- Carries the two short arms that move a scroll saw's blade, at the end of a long beam. One is used upright above the table and one upside down below it.
- Datum: the large arm's pivot; back and up are positive.
- Beam: steel tube, 30 wide and 60 high, centre 6.5 up, starting 66 back. Its mouth is milled to 26.6 × 56.6 for 21 mm. M5 screws enter it from both sides at 76 back, 13.5 down and 16 up.
- Large arm: 8 mm sleeve at the datum. Small arm: 6 mm sleeve, 15.5 below. Both sleeves are 28.4 long. Hubs are 20.9 wide with a 0.5 shim at each side.
- A pull linkage runs back into the beam from a joint 21 up, whose cross screw is fitted from the side. The screw's nut end reaches 12.8 from the middle and swings with the arm.
- Switch box, on the upper one: an M4 screw from each side at 35 back, 13 down.
- Load: 310 N at the large pivot and 100 N at the small one, mostly backward, reversing never.
- 4,000 a year.

The shape is a channel with a tongue, awkward to weld and cheap to cast at 4,000 a year. It is A380, die-cast with two slides, one for the channel and one for the window at the front.

The 26.4 mm tongue fits the milled mouth with 0.1 mm at each side and reaches 20 mm in. The cheeks are drafted as cast, which would let the arms wander, so they are milled parallel, 22 mm apart, where the hubs run. That leaves 0.05 mm of play at each side. Both pivots are reamed through both cheeks in line.

At the pivots a cheek is 3.2 mm thick, so the pressure under the large sleeve is 310/(2 × 8 × 3.2) = 6 MPa.

Slots through the cheeks at the height of the linkage joint let its screw in. They also leave its nut end room to swing, as the channel is only 10.8 mm to each side there. A bridge above the window, 3.1 to 3.5 mm thick with the draft, ties the cheeks together in front.

The part in FreeCAD (millimetres):

```python
"""Head support."""

import math

import FreeCAD as App
import Part
from FreeCAD import Vector

BEAM_W = 30
BEAM_START = 66
MOUTH_WALL = 1.7
SUPPORT_SCREWS = [(76, -13.5), (76, 16)]
BOX_SCREWS = [(35, -13), (134, 17.5)]
ARM_CRANK = 21
ARM_PITCH = 15.5
CHEEK_HALF = 14.2
WAY_HALF, WAY_TOP, WAY_BACK, WAY_R = 11, 9, 8.5, 2  # the cheeks are milled parallel where they guide the hubs
CHANNEL_HALF, CHANNEL_FLOOR, SUPPORT_FRONT, SUPPORT_TOP, BRIDGE_T, BRIDGE_LOW = 10, -23.5, -6, 46.5, 3, 33.5

SUPPORT_PIVOTS = [(0, 0), (0, -ARM_PITCH)]


def polygon(points):
    return Part.makePolygon(points + points[:1])


def mirrored(half):
    """The corners of a shape that is alike left and right."""
    return half + [(-c[0], *c[1:]) for c in reversed(half)]


def drafted(corners, height, draft=1):
    """Counterclockwise corners (x, y) or (x, y, radius) extruded to a height, narrowing as they go."""
    inset = height * math.tan(math.radians(draft))
    up = Vector(0, 0, height)
    points = [Vector(c[0], c[1], 0) for c in corners]
    faces = []
    rails = []  # the slanted lines where each corner starts and ends
    for i, corner in enumerate(corners):
        p = points[i]
        u = (p - points[i - 1]).normalize()
        v = (points[(i + 1) % len(points)] - p).normalize()
        turn = u.cross(v)
        inward = (v - u) * (1 / turn.z)
        if len(corner) == 2:
            rail = (p, p + inward * inset + up)
            rails.append((rail, rail))
            continue
        radius = math.copysign(corner[2], turn.z)  # negative in a hollow corner
        center = p + inward * radius
        ends = []
        for normal in (Vector(-u.y, u.x, 0), Vector(-v.y, v.x, 0)):
            foot = center - normal * radius
            ends.append((foot, foot + normal * inset + up))
        rails.append(tuple(ends))
        faces.append(Part.makeLine(*ends[0]).revolve(center, turn, math.degrees(u.getAngle(v))))
    for i in range(len(rails)):
        a, b = rails[i - 1][1], rails[i][0]
        faces.append(Part.Face(polygon([a[0], b[0], b[1], a[1]])))
    caps = []
    for z in (0, height):
        edges = [e for f in faces for e in f.Edges if abs(e.CenterOfMass.z - z) < 1e-6]
        caps.append(Part.Face(Part.Wire(Part.sortEdges(edges)[0])))
    return Part.makeSolid(Part.makeShell(faces + caps))


def slot(x, y, r, top, bottom, taper):
    """A slot from the front to a round end about (x, y), narrowing as it goes down."""
    low = r - (top - bottom) * math.tan(math.radians(taper))
    half = Part.Face(polygon([Vector(x, y, bottom), Vector(x, y - low, bottom), Vector(x, y - r, top), Vector(x, y, top)]))
    full = Part.Face(polygon([
        Vector(x, y - low, bottom), Vector(x, y + low, bottom), Vector(x, y + r, top), Vector(x, y - r, top),
    ]))
    end = half.revolve(Vector(x, y, 0), Vector(0, 0, 1), 180)
    return end.fuse(full.extrude(Vector(-15 - x, 0, 0))).removeSplitter()


def bores(places, d):
    return [Part.makeCylinder(d / 2, 100, Vector(x, y, -50)) for x, y in places]


def support_cores():
    """The channel that the links work in, and the window under the bridge."""
    back = SUPPORT_FRONT + BRIDGE_T

    def flare(up):
        return CHANNEL_HALF + (up - CHANNEL_FLOOR) * math.tan(math.radians(1))

    def section(x, top, more):
        half = [(flare(CHANNEL_FLOOR) + more, CHANNEL_FLOOR - more), (flare(top) + more, top + more)]
        return polygon([Vector(x, up, across) for across, up in mirrored(half)])

    def lean(up):
        return back - 0.02 * (up - BRIDGE_LOW)

    side = Part.Face(polygon([
        Vector(lean(-40), -40, -30),
        Vector(BEAM_START - 3.5, -40, -30),
        Vector(BEAM_START - 0.5, 110, -30),
        Vector(lean(110), 110, -30),
    ])).extrude(Vector(0, 0, 60))
    inset = 123 * math.tan(math.radians(0.8))
    mouth = Part.makeWedge(
        85 - 28 + inset, CHANNEL_FLOOR, -10 + inset, -10, 85 - 28,
        85 + 28 - inset, CHANNEL_FLOOR + 123, 10 - inset, 10, 85 + 28,
    )
    channel = Part.Face(section(back - 2, 100, 0)).extrude(Vector(110, 0, 0))
    channel = channel.common(side).fuse(mouth).removeSplitter()
    window = Part.makeLoft([section(back + 1.5, BRIDGE_LOW, 0), section(-60, BRIDGE_LOW, 2)], True)
    return channel, window


TONGUE_HALF = BEAM_W / 2 - MOUTH_WALL - 0.1


def support_casting():
    half, front, floor = BEAM_W / 2, SUPPORT_FRONT, CHANNEL_FLOOR - 3
    side = [(front, floor, 2), (BEAM_START, floor, 2), (BEAM_START, 36, 1), (62, 36, 1), (60, 23, 4), (15, 23, 1), (10, 34), (front, 34)]
    bridge = [(front - 0.5, BRIDGE_LOW, 1), (10.5, BRIDGE_LOW, 1), (10.5, SUPPORT_TOP, 1), (front - 0.5, SUPPORT_TOP, 2)]
    tongue = [(60, -19.5), (86, -19.5, 3), (86, 32.5, 3), (60.5, 32.5)]  # the tongue in the beam
    arm_slot = slot(3.5, ARM_CRANK, 12.5 / 2, 20, 0, 1)
    hub_slots = [slot(x, y, 13.6 / 2, half + 1, CHEEK_HALF, 5) for x, y in SUPPORT_PIVOTS]
    support = drafted(side, half).fuse(drafted(bridge, 18)).fuse(drafted(tongue, TONGUE_HALF))
    support = support.cut(arm_slot)
    for hub_slot in hub_slots:
        support = support.cut(hub_slot)
    support = support.removeSplitter()
    support = support.fuse(support.mirror(Vector(0, 0, 0), Vector(0, 0, 1))).removeSplitter()
    channel, window = support_cores()
    return support.cut(channel).cut(window)


way = Part.makeBox(
    WAY_BACK - SUPPORT_FRONT + 1,
    WAY_TOP - CHANNEL_FLOOR,
    2 * WAY_HALF,
    Vector(SUPPORT_FRONT - 1, CHANNEL_FLOOR, -WAY_HALF),
)
way = way.makeFillet(WAY_R, [e for e in way.Edges if abs(e.tangentAt(e.FirstParameter).x) > 0.99])

result = support_casting().cut(way)
for bore in (
    bores(SUPPORT_PIVOTS[:1], 8)
    + bores(SUPPORT_PIVOTS[1:], 6)
    + bores(SUPPORT_SCREWS, 5)
    + bores(BOX_SCREWS[:1], 4)
):
    result = result.cut(bore)
result = result.removeSplitter()
Part.show(result)
```
